Design the gear on a robot motor's shaft that drives a 36-tooth spur wheel of module 2.5, with 67.5 mm between the axes. From the motor's flange face, the wheel's teeth lie at 25 to 42 mm. The shaft is 24 mm across and ends at 42 mm; its key is 8 mm wide and stands 3 mm proud.

The motor is fitted from outside, so the gear must pass a 56 mm hole in the wall. It runs in grease at up to 5,200 rpm, reverses constantly and sees about 18 N m at peak. Play here shows up as lost motion in the arm. Yearly need: 1,000.

Centre distance and module leave 18 teeth: 67.5 x 2 / 2.5 = 54, less 36. That makes the gear 50 mm across, which passes the 56 mm hole with 3 mm all round.

The peak tooth force is 18 / 0.0225 = 800 N, and over a 17 mm face the root sees only about 60 MPa. Wear matters more than strength, because constant reversing would open up the play. So the teeth are hobbed in 16MnCr5 and case-hardened, and the seats ground afterwards.

Each tooth is 0.1 mm thin, and I ask the wheel's designer to thin the wheel's teeth by the same 0.1 mm. The pair then has 0.2 mm of play, or half a degree at the motor. With 0.2 mm on each gear it would be 0.4 mm and 1 degree, about twice what is usual at module 2.5, and the arm would feel it as lost motion.

The root circle is 38.75 mm, and I keep the hub just under it at 38 mm so that the hob runs out freely. Over the keyway's corners about 3.6 mm of steel remains under the teeth. The hub reaches back to 6 mm from the motor, which gives 36 mm of grip on the shaft and room for an M6 set screw.

CAD program (build123d, mm):

```python
"""A6 pinion. Z runs along the shaft, away from the motor, whose flange face lies at z = -205 (ARM_REAR)."""

import math
from functools import cache
from types import SimpleNamespace as Sizes
from build123d import *

EDGE = 0.5
DRILL_POINT = 140
PITCH = {3: 0.5, 4: 0.7, 5: 0.8, 6: 1, 8: 1.25, 10: 1.5, 12: 1.75, 16: 2, 20: 2.5, 24: 3}
CENTRE = [(0, 0)]


def polar(radius, angle, about=(0, 0)):
    return about[0] + radius * math.cos(math.radians(angle)), about[1] + radius * math.sin(math.radians(angle))


WRIST_MOTOR = Sizes(square=146, corner=188, body=178, length=233, flange=12, pilot=130, circle=165, screw=10, hole=12, shaft=24, shaft_length=42, key=8, stator=124, rotor=78)
KEY_HIGH = 3
ARM_REAR = -205
MODULE = 2.5
BACKLASH = 0.1  # how much thinner each tooth is at the pitch circle; with a wheel cut the same way, the pair has twice this play
A6_PINION_TEETH = 18
BELT = Sizes(pitch=8, wide=20, back=2.2, cord=0.69, apart=164.7, take_up=1)  # for pinions that drive a belt; not used for this gear
PULLEY = Sizes(groove=2.6, tip=1, flange=2, rim=5)  # likewise for belts only
STAGE = {"A4": (-134, -113), "A5": (-158, -137), "A6": (-180, -163)}  # where the teeth begin and end along Z; "A6" is this gear, the other two drive belts
PINION_BACK = ARM_REAR + 6
SET_SCREW_AT = ARM_REAR + 16
FEATURES = []  # the machined features of the pieces built so far, in order, for their programs


def feature(kind, **sizes):
    FEATURES.append(Sizes(kind=kind, **sizes))


def spun(points):
    """A solid of revolution about Z through (diameter, z) points."""
    points = [p for p, q in zip(points, [*points[1:], points[0]]) if p != q]
    return Solid.revolve(Face(Wire.make_polygon([(d / 2, 0, z) for d, z in points])), 360, Axis.Z)


def placed(shape, plane, spots):
    return [shape.moved(plane.location * Pos(*spot)) for spot in spots]


def block(xs, ys, zs, mode=Mode.ADD):
    add(Solid.make_box(*(abs(b - a) for a, b in (xs, ys, zs)), Plane((min(xs), min(ys), min(zs)))), mode=mode)


def point(d):
    return d / 2 / math.tan(math.radians(DRILL_POINT / 2))


def tapped(name, d, mouth, floor, plane=Plane.XY, spots=CENTRE, pitch=None):
    """A thread from mouth to floor; its core hole goes two pitches further."""
    way, pitch = math.copysign(1, mouth - floor), pitch or PITCH[d]
    core, end = d - pitch, floor - way * 2 * pitch
    add(placed(spun([(0, end - way * point(core)), (core, end), (core, floor), (d, floor), (d, mouth), (0, mouth)]), plane, spots), mode=Mode.SUBTRACT)
    feature("tap", name=name, plane=plane, spots=spots, d=d, mouth=mouth, floor=floor, pitch=pitch)


def steps(z, *rest):
    """A stepped profile from z on, through (diameter, the z where it ends)."""
    starts = [z, *(end for _, end in rest)]
    return [p for start, (d, end) in zip(starts, rest) for p in ((d, start), (d, end))]


def broken(profile, side):
    """The profile with its square outer corners chamfered. side: 1 outside, -1 in a bore."""
    far = -1e3 * side
    around, out = [(far, profile[0][1]), *profile, (far, profile[-1][1])], []
    for (d0, z0), (d, z), (d1, z1) in zip(around, around[1:], around[2:]):
        if z0 == z and d1 == d and (d - d0) * side > 3 * EDGE:
            out += [(d - 2 * EDGE * side, z), (d, z + EDGE)]
        elif z1 == z and d0 == d and (d - d1) * side > 3 * EDGE:
            out += [(d, z - EDGE), (d - 2 * EDGE * side, z)]
        else:
            out.append((d, z))
    return out


def turned(outside, inside=None):
    """A turned body: its outside and its bore as (diameter, z) points with z rising."""
    outside, inside = broken(outside, 1), inside and broken(inside, -1)
    add(spun(outside + (inside[::-1] if inside else [(0, outside[-1][1]), (0, outside[0][1])])))
    feature("turn", outside=outside, inside=inside)


END = Plane.YZ  # spots are (y, z); heights run along X


def half_gap(module, pitch, radius):
    """Half the angle between two involute flanks of 20 degrees at a radius."""
    roll = lambda r: math.tan(a := math.acos(min(pitch * math.cos(math.radians(20)) / r, 1))) - a
    return math.degrees((math.pi * module / 2 + BACKLASH) / (2 * pitch) - roll(pitch) + roll(radius))


def tooth_gaps(teeth, z0, z1):
    """Spur teeth; one is centred on +X."""
    pitch = MODULE * teeth / 2
    base, root, tip = pitch * math.cos(math.radians(20)), pitch - 1.25 * MODULE, pitch + MODULE + 0.2
    flank = lambda r, side: polar(r, 180 / teeth + side * half_gap(MODULE, pitch, r))
    start = max(base, root)
    with BuildSketch() as gap:
        with BuildLine():
            for side in (1, -1):
                ThreePointArc(flank(start, side), flank((start + tip) / 2 - 0.4, side), flank(tip, side))
                if root < base:
                    Line(flank(root, side), flank(base, side))
            Line(flank(root, 1), flank(root, -1))
            Polyline(flank(tip, 1), polar(tip + 2, 180 / teeth), flank(tip, -1))
        make_face()
    cutter = Solid.extrude(gap.face().moved(Pos(0, 0, z0)), (0, 0, z1 - z0))
    add([cutter.moved(Rot(0, 0, k * 360 / teeth)) for k in range(teeth)], mode=Mode.SUBTRACT)
    feature("hob", teeth=teeth, z0=z0, z1=z1)


def tip_d(teeth):
    return MODULE * (teeth + 2)


def pulley_d(teeth):
    return round(BELT.pitch * teeth / math.pi - 2 * BELT.cord, 2)


def flange_d(teeth):
    return round(pulley_d(teeth)) + 2 * PULLEY.rim


def groove_flank(teeth):
    """Three points of the rounded tip beside a pulley's groove on +X, from the outside inward."""
    centres = pulley_d(teeth) / 2 - PULLEY.tip
    turn = 2 * math.degrees(math.asin((PULLEY.groove + PULLEY.tip) / (2 * centres)))
    return [polar(PULLEY.tip, a, polar(centres, turn)) for a in (turn, -45, turn / 2 - 90)]


def belt_grooves(teeth, mouth, floor):
    """The toothed face of a pulley, from its open end down to its flange."""
    d, flank = pulley_d(teeth), groove_flank(teeth)
    other = [(x, -y) for x, y in flank]
    add(spun([(d, floor), (flange_d(teeth) + 2, floor), (flange_d(teeth) + 2, mouth), (d, mouth)]), mode=Mode.SUBTRACT)
    with BuildSketch() as gap:
        with BuildLine():
            for side in (flank, other):
                ThreePointArc(*side)
            ThreePointArc(flank[-1], (d / 2 - PULLEY.tip - PULLEY.groove, 0), other[-1])
            Polyline(flank[0], (d / 2 + 1, flank[0][1]), (d / 2 + 1, other[0][1]), other[0])
        make_face()
    cutter = Solid.extrude(gap.face().moved(Pos(0, 0, floor)), (0, 0, mouth - floor))
    add([cutter.moved(Rot(0, 0, k * 360 / teeth)) for k in range(teeth)], mode=Mode.SUBTRACT)
    feature("pulley", name="belt face", plane=Plane.XY, spots=CENTRE, teeth=teeth, d=d + 50, inner=d, lead=0, mouth=mouth, floor=floor)


def keyway(wide, reach, z0, z1):
    block((0, reach), (-wide / 2, wide / 2), (z0, z1), Mode.SUBTRACT)
    feature("keyway", wide=wide, reach=reach, z0=z0, z1=z1)


def motor_pinion(axis, teeth, hub):
    (z0, z1), m, belted = STAGE[axis], WRIST_MOTOR, axis != "A6"
    end = min(ARM_REAR + m.shaft_length + 2, z1)
    rim, back = (flange_d(teeth), z0 - PULLEY.flange) if belted else (tip_d(teeth), z0)
    with BuildPart() as pinion:
        turned(steps(PINION_BACK, (hub, back), (rim, z1)), steps(PINION_BACK, (m.shaft, end), *[(m.shaft + 10, z1)] * (end < z1)))
        keyway(m.key, m.shaft / 2 + KEY_HIGH + 0.3, PINION_BACK, end)
        tapped("set screw", 6, -hub / 2, 3 - m.shaft / 2, END, [(0, SET_SCREW_AT)])
        if belted:
            belt_grooves(teeth, z1, z0)
        else:
            tooth_gaps(teeth, z0, z1)
    return pinion.part


@cache
def make_a6_pinion():
    return motor_pinion("A6", A6_PINION_TEETH, 38)


result = make_a6_pinion()
```
